- This arm carries one rotor of a folding drone and swings 112.5° between stops in the hull.
- Datum: fold axis at the arm's underside; x along the arm, z up.
- Hull: a 6.4 mm post up to z 4.8, in a 9.2 mm socket reaching down to z -2.3.
- Top cover: an 8.0 mm ring from z 9.1 upward. Three 0.8 mm motor wires leave through it.
- Motor: axis at x 92.7, y -3.1; foot at z 7.3, three M1.6 on a 9 mm circle; bell 17.5 mm across.
- Leg: hinges across the arm at x 90.2, z 2.6; knuckle 11 mm wide; its heel stops at z 3.4.
- Two sprung plungers, one facing the post and one the leg: 3.2 and 4 mm wide, 3 mm high, 11 mm long. Each spring is 3 mm across, 12.5 mm long, 24 N.
- A flat cover closes the underside.
- Loads: 1.3 N thrust, 15 mN m torque.
- 60,000 a year.

Wires, plungers and springs all have to go in before the arm is closed, so it is a channel open from below, moulded in ABS. The beam is 8.6 mm wide and 9 mm high, with 1 mm walls and a 1.2 mm roof. Full thrust gives under 3 MPa in the plain channel (1.3 N x 65 mm), so handling and crashes matter more than flight.

The root has two running surfaces: a bore with 0.1 mm a side on the post and a 7.8 mm journal, 4.5 mm long, in the ring. Round the bore's foot an 8.8 mm collar, which the plunger's trough cuts open, has 0.2 mm a side in the socket; it touches only if it spreads, and the socket then backs it. The root is hollow right through for the wires.

Round the plungers the channel stays solid, and troughs in it guide them and seat the springs. The pod is a cup round the motor, with a 1 mm floor that takes its screws from below. Two ears carry the leg's axle, whose hole a side core forms, and ribs stop the heel.

The model, in build123d:

```python
"""Front left arm."""

import functools
import math
from build123d import *

WALL, THIN = 1.2, 1.0  # body and camera shells; arms, belly, deck and battery
DRAFT = 0.7
PLAY, LEAD_IN = 0.1, 0.3  # a side, at journals and covers; chamfer of pins and bores
SMALL_BOSS_D = 3.2
SMALL_PILOT_D = 1.1
SMALL_CLEAR_D = 1.6
SUNK_D = 1.4
SUNK_HEAD_D = 2.6
SUNK_RIM = 0.1
MOTOR_X, MOTOR_Y = 100, 80
FRONT_PIVOT, REAR_PIVOT = (20, -33, 32.5), (27, 36.5, 16.5)  # in the craft's frame, x to its left and y astern; z: the arm's underside
FRONT_OPEN = -28.5  # headings of the left arms from the craft's +x
REAR_OPEN = math.degrees(math.atan2(MOTOR_Y - REAR_PIVOT[1], MOTOR_X - REAR_PIVOT[0]))
FRONT_POD = Vector(MOTOR_X - FRONT_PIVOT[0], -MOTOR_Y - FRONT_PIVOT[1]).rotate(Axis.Z, -FRONT_OPEN)
REAR_POD = Vector(MOTOR_X - REAR_PIVOT[0], MOTOR_Y - REAR_PIVOT[1]).rotate(Axis.Z, -REAR_OPEN)
FRONT_W, FRONT_H, REAR_W, REAR_H, ARM_EDGE_R, ARM_ROOF = 8.6, 9, 7.5, 10, 1.4, 1.2
FRONT_ELBOW, FRONT_FLARE, FRONT_BLEND = 7, 15, 14  # where the front and rear flank leave the root, and their radius there
REAR_ROOT_H, REAR_RAMP = 8, (9, 24)
ROOT_R, POD_D, POD_H, CUP_D, POD_BLEND = 5.7, 20.5, 10.5, 18.3, 5
MOTOR_SEAT = 7.3  # above the arm's underside
WIRE_BORE, WIRE_SLOT, WIRE_ROOF, LEAD_SLOT = 5.6, 1.5, 6.5, 1.8  # the slot grips two wires side by side, and these keep the third
COLLAR_R, COLLAR_H, JOURNAL_R, FRONT_JOURNAL_H, REAR_JOURNAL_H = 4.4, 2.2, 3.9, 4.5, 2  # the collar round a root's bore, which its socket backs, and the upper journal
FRONT_EXIT = 215
REAR_EXIT = 160
ARM_SCREW_X, POD_SCREW, KNEE_SCREW, KNEE_EAR_D, ROOT_CORES = 45, (5.9, 3.9), (-6.6, 3.9), 4, ((4.2, -4.4), (7.6, -5.3), (12.2, -5.6))
DETENT = (11, 3.2, 3)
LEG_DETENT_W = 4
DETENT_EAR = (5, 1.5, 0.5)
DETENT_Z, DETENT_TRAVEL = 2.6, (-0.6, 1.1)  # the ears only keep a plunger in until its cam is fitted; in use the nose bears first, whatever the play
SPRING_FITTED = 12.5
CAM_D = 6.4
CAM_TOP = 4.8
FOLD_APEX = 2.6
LEG_APEX = 2.3
LEG_AXIS = (-2.5, DETENT_Z)
LEG_TOP_T = 3.2
KNUCKLE_W = 11
KNUCKLE_PLAY = 0.2
LEG_HEEL = 0.8
AXLE_L = 18
AXLE_HEAD_Y = 9.5
MOTOR_PCD = 9
MOTOR_SCREW_D = 1.6
BEARING_D = 4
LEAN = math.tan(math.radians(DRAFT))
SIDES = (1, -1)
BACKWARD = Rot(-90, 0, 0)


def rod(x, y, d, z0, z1):
    return Solid.make_cylinder(d / 2, abs(z1 - z0), Plane((x, y, min(z0, z1))))


def post(x, y, d, root, tip):
    """A drafted boss, or the core pin of a hole: d across at its tip."""
    return Solid.make_cone(d / 2 + LEAN * abs(tip - root), d / 2, abs(tip - root), Plane((x, y, root), z_dir=(0, 0, tip - root)))


def outline(corners, z=0):
    """A flat face through corners (x, y) or (x, y, radius)."""
    points, edges, ends = [Vector(c[0], c[1], z) for c in corners], [], []
    for before, point, after, corner in zip([points[-1], *points], points, [*points[1:], points[0]], corners):
        u, v, r = (before - point).normalized(), (after - point).normalized(), corner[2] if len(corner) > 2 else 0
        half = math.radians(u.get_angle(v)) / 2
        ends.append((point + u * (r / math.tan(half)), point + v * (r / math.tan(half))))
        if r > 0:
            edges.append(Edge.make_three_point_arc(ends[-1][0], point + (u + v).normalized() * (r / math.sin(half) - r), ends[-1][1]))
    face = Face(Wire(edges + [Edge.make_line(a[1], b[0]) for a, b in zip(ends, [*ends[1:], ends[0]])]))
    return face if face.normal_at().Z > 0 else -face


def prism(corners, root, tip, draft=DRAFT):
    """A drafted extrusion along z, of that outline at its root."""
    solid = Solid.extrude(outline(corners, root), (0, 0, tip - root))
    return solid.draft(solid.faces().sort_by(Axis.Z)[1:-1], Plane((0, 0, root), z_dir=(0, 0, tip - root)), draft)


def rib(x0, x1, y0, y1, root, tip):
    """A drafted rib, of that size at its tip."""
    size = lambda z, more: Wire.make_rect(abs(x1 - x0) + 2 * more, abs(y1 - y0) + 2 * more, Plane(((x0 + x1) / 2, (y0 + y1) / 2, z)))
    return Solid.make_loft([size(root, LEAN * abs(tip - root)), size(tip, 0)], ruled=True)


def inset(corners, by):
    """An anticlockwise outline moved inward."""
    moved = []
    for a, b, c in zip([corners[-1], *corners], corners, [*corners[1:], corners[0]]):
        u, v = ((Vector(*q[:2]) - Vector(*p[:2])).normalized().rotate(Axis.Z, 90) for p, q in ((a, b), (b, c)))
        point = Vector(*b[:2]) + (u + v) * (by / (1 + u.dot(v)))
        moved.append((point.X, point.Y, *(max(r - math.copysign(1, u.cross(v).Z) * by, 0) for r in b[2:])))
    return moved


def at_pivot(pivot, heading=0):
    return Pos(*pivot) * Rot(0, 0, heading)


SPRING_END = DETENT[0] + SPRING_FITTED


def detent_trough(width, mouth, roof, more=0):
    """Open from below: the plunger's guide; the spring's bed, which ends in its seat; the pockets that stop the ears; over all, the wires' slot."""
    half, bed, low, top = width / 2 + PLAY + more, DETENT[1] / 2 + PLAY + more, -COLLAR_H - 1, DETENT_Z + DETENT[2] / 2 + PLAY + more
    ear_x, ear_l, ear_out = DETENT_EAR
    return [rib(mouth, SPRING_END - LEAN + more, -bed, bed, low, top),
            *([rib(mouth, DETENT[0] + DETENT_TRAVEL[1] + 0.3 + more, -half, half, low, top)] if half > bed else []),
            rib(ear_x + DETENT_TRAVEL[0] - more, ear_x + ear_l + DETENT_TRAVEL[1] + more, -half - ear_out, half + ear_out, low, top),
            rib(mouth, SPRING_END + 2, -WIRE_SLOT / 2 - more, WIRE_SLOT / 2 + more, low, roof + more)]


def fold_post_d(z):
    return CAM_D - 2 * LEAN * (z - DETENT_Z + DETENT[2] / 2)


def root_sizes(front):
    """The left pivot, the heights of the root's shoulder and of its journal's end, and the heading on which the wires leave."""
    pivot, root, journal, exit = (FRONT_PIVOT, FRONT_H, FRONT_JOURNAL_H, FRONT_EXIT) if front else (REAR_PIVOT, REAR_ROOT_H, REAR_JOURNAL_H, REAR_EXIT)
    return pivot, pivot[2] + root, pivot[2] + root + journal, exit


def arm_sizes(front):
    return (FRONT_POD, FRONT_W, FRONT_H, FRONT_H) if front else (REAR_POD, REAR_W, REAR_H, REAR_ROOT_H)


def beam_plan(front, wall=0):
    pod, width, _, _ = arm_sizes(front)
    near, far = pod.Y - width / 2, pod.Y + width / 2
    if not front:
        return inset([(0, near), (pod.X, near), (pod.X, far), (0, far)], wall)
    return inset([(-0.8, 0.5 - ROOT_R), (FRONT_ELBOW, near, FRONT_BLEND), (pod.X, near), (pod.X, far), (FRONT_FLARE, far, FRONT_BLEND), (1.2, ROOT_R - 0.6)], wall)


def beam_side(front, wall=0):
    """All under the arm's top; the rear arm ramps down to its root."""
    _, _, height, root = arm_sizes(front)
    ramp = [] if front else [(REAR_RAMP[1], height - wall), (REAR_RAMP[0], root - wall)]
    return Solid.extrude(Plane.XZ.offset(-30) * outline([(-20, -5), (120, -5), (120, height - wall), *ramp, (-20, root - wall)]), (0, -60, 0))


def arm_room(front, more=0):
    """The channel and the pod's underside, which the cover closes."""
    pod, _, height, _ = arm_sizes(front)
    channel = prism(inset(beam_plan(front, THIN), -more - LEAN), -1, height) & beam_side(front, ARM_ROOF - more)
    channel -= [post(pod.X, pod.Y, CUP_D - 0.6 - 2 * more, MOTOR_SEAT - 3, POD_H + 2), post(0, 0, 2 * (ROOT_R - more) - 1.4, POD_H, -3)]
    ears = [rod(x, y, KNEE_EAR_D + 2 * PLAY + more, -1.5, THIN + more) for x, y in knee_screws(front)]
    return channel + post(pod.X, pod.Y, POD_D - 2 * THIN - 0.2 + 2 * more, -1.5, MOTOR_SEAT - THIN + more) + ears


def detents(front):
    """x, y and heading of the plungers' tips: the fold's, and in front the leg's."""
    pod = arm_sizes(front)[0]
    turn = math.atan2(pod.Y, FOLD_APEX + SPRING_END)
    fold = (FOLD_APEX * math.cos(turn), FOLD_APEX * math.sin(turn), math.degrees(turn))
    return [fold, (pod.X + LEG_AXIS[0] - LEG_APEX, pod.Y, 180)] if front else [fold]


def arm_hollows(front, more=0):
    """What else the arm has open from below: the bore that runs on the hull's post, the wire bore and the detents' troughs."""
    pivot, _, end, _ = root_sizes(front)
    hollows = [post(0, 0, fold_post_d(CAM_TOP + 0.3) + 2 * (PLAY + more), -COLLAR_H - 1, CAM_TOP + 0.3 + more), post(0, 0, WIRE_BORE - 0.2 + 2 * more, 0, end - pivot[2] + (more == 0))]
    for (x, y, turn), width, mouth, roof in zip(detents(front), (DETENT[1], LEG_DETENT_W), (-1.5, 1), (WIRE_ROOF, MOTOR_SEAT - THIN)):
        hollows += [at_pivot((x, y, 0), turn) * shape for shape in detent_trough(width, mouth, roof, more)]
    return hollows


def countersink(length, clear=SMALL_CLEAR_D):
    """For a head whose top is the origin; the hole runs to -z."""
    rim = SUNK_HEAD_D / 2 + SUNK_RIM
    return Solid.revolve(Plane.XZ * outline([(0, -length), (clear / 2, -length), (clear / 2, clear / 2 - rim), (rim, 0), (rim, 2), (0, 2)]), 360, Axis.Z)


def axle_hole(far=0):
    """Through the pod's near ear and into the far one, from the rear flank; a side core forms it."""
    place = Pos(FRONT_POD) * Pos(LEG_AXIS[0], AXLE_HEAD_Y, LEG_AXIS[1]) * BACKWARD
    return place * (countersink(AXLE_HEAD_Y, SUNK_D + PLAY) + rod(0, 0, SMALL_PILOT_D, -AXLE_L - 0.5, 0) + rod(0, 0, SUNK_HEAD_D + 2 * SUNK_RIM, 1, 2 + far))


def knee_screws(front):
    """These hold the cover up under the nose of the leg's plunger."""
    return [(FRONT_POD.X + KNEE_SCREW[0], FRONT_POD.Y + side * KNEE_SCREW[1]) for side in SIDES if front]


def pod_screw_sides(front):
    return SIDES[:1] if front else SIDES


def cover_screws(front):
    pod = arm_sizes(front)[0]
    return [(ARM_SCREW_X, pod.Y), *((pod.X + POD_SCREW[0], pod.Y + side * POD_SCREW[1]) for side in pod_screw_sides(front)), *knee_screws(front)]


def motor_screws():
    return [tuple(Vector(MOTOR_PCD / 2, 0).rotate(Axis.Z, 120 * k))[:2] for k in range(3)]


@functools.cache
def make_arm(front):
    pod, width, height, root = arm_sizes(front)
    under, journal = MOTOR_SEAT - THIN, FRONT_JOURNAL_H if front else REAR_JOURNAL_H
    with BuildPart() as arm:
        with BuildSketch() as plan:
            add(outline(beam_plan(front)))
            with Locations(pod):
                Circle(POD_D / 2 - 0.4)
            fillet(plan.vertices().filter_by(lambda v: pod.X - POD_D / 2 < v.X < pod.X - 2), POD_BLEND)
        extrude(amount=height, taper=DRAFT)
        add(beam_side(front), mode=Mode.INTERSECT)
        fillet(arm.edges().filter_by(lambda e: e.bounding_box().min.Z > root - 0.1 and e.bounding_box().size.X > 2.1 and e.center().X > 1), ARM_EDGE_R)
        add([Solid.make_cone(POD_D / 2, POD_D / 2 - LEAN * POD_H, POD_H, Plane(pod)), Solid.make_cone(ROOT_R, ROOT_R - LEAN * root, root)])
        # the root's collar and journal, with their lead-ins
        with BuildSketch(Plane.XZ):
            Polygon((0, -COLLAR_H), (COLLAR_R - 0.3, -COLLAR_H), (COLLAR_R, 0.3 - COLLAR_H), (COLLAR_R, 1), (JOURNAL_R, 1), (JOURNAL_R, root),
                    (JOURNAL_R - LEAN * journal, root + journal - LEAD_IN), (JOURNAL_R - LEAN * journal - LEAD_IN, root + journal), (0, root + journal), align=None)
        revolve(axis=Axis.Z)
        # the motor's cup, and the channel, which stays solid round the detents' troughs
        solids = [at_pivot((x, y, 0), turn) * rib(start, SPRING_END + WALL, -half, half, POD_H + 2, THIN) for (x, y, turn), start, half in zip(detents(front), (-4, 1.3), (12, width / 2 - 0.7))]
        add([arm_room(front) - solids, *arm_hollows(front), post(pod.X, pod.Y, CUP_D - 0.1, POD_H + 1, MOTOR_SEAT)], mode=Mode.SUBTRACT)
        # bosses of the cover, the motor's holes and the slot for its wires
        for x, y in cover_screws(front):
            add(post(x, y, SMALL_BOSS_D, under + 0.5 if x > ARM_SCREW_X else height - ARM_ROOF + 0.2, THIN))
        add([at_pivot(pod, side * math.degrees(math.atan2(POD_SCREW[1], POD_SCREW[0]))) * rib(math.hypot(*POD_SCREW), POD_D / 2 - 0.7, -0.8, 0.8, under + 0.5, THIN) for side in pod_screw_sides(front)])
        add([rib(pod.X - POD_D / 2 + 1.3, x, y - 0.7, y + 0.7, under + 0.5, THIN + 0.01) for x, y in knee_screws(front)])
        add([rod(x, y, SMALL_PILOT_D, 0, THIN + 4) for x, y in cover_screws(front)], mode=Mode.SUBTRACT)
        with BuildSketch(Plane((pod.X, pod.Y, under - 0.1))):
            with Locations(*motor_screws()):
                Circle(MOTOR_SCREW_D / 2 + PLAY)
            Circle(BEARING_D / 2)
            with Locations((-CUP_D / 2 + 1.6, 0)):
                Rectangle(4.2, LEAD_SLOT)
        extrude(amount=THIN + 0.2, mode=Mode.SUBTRACT)
        if front:
            # ears of the leg's axle, the ribs that stop its heel, and cores in the thick root
            x, z = LEG_AXIS
            ribs = [rib(x - 2, x + 2, side * (KNUCKLE_W / 2 + KNUCKLE_PLAY), side * POD_D / 2, under + 0.5, THIN) for side in SIDES]
            ribs += [rib(x + z + LEG_TOP_T - 1.5, x + z + LEG_TOP_T - 0.3, side * 2.2, side * 5, under + 0.5, z + LEG_HEEL) for side in SIDES]
            add([Pos(pod) * (shape & rod(0, 0, POD_D - THIN, 0, POD_H)) for shape in ribs])
            add([axle_hole(), *(post(*at, 1.5, 0, WIRE_ROOF) for at in ROOT_CORES)], mode=Mode.SUBTRACT)
    return arm.part


result = make_arm(True)
```
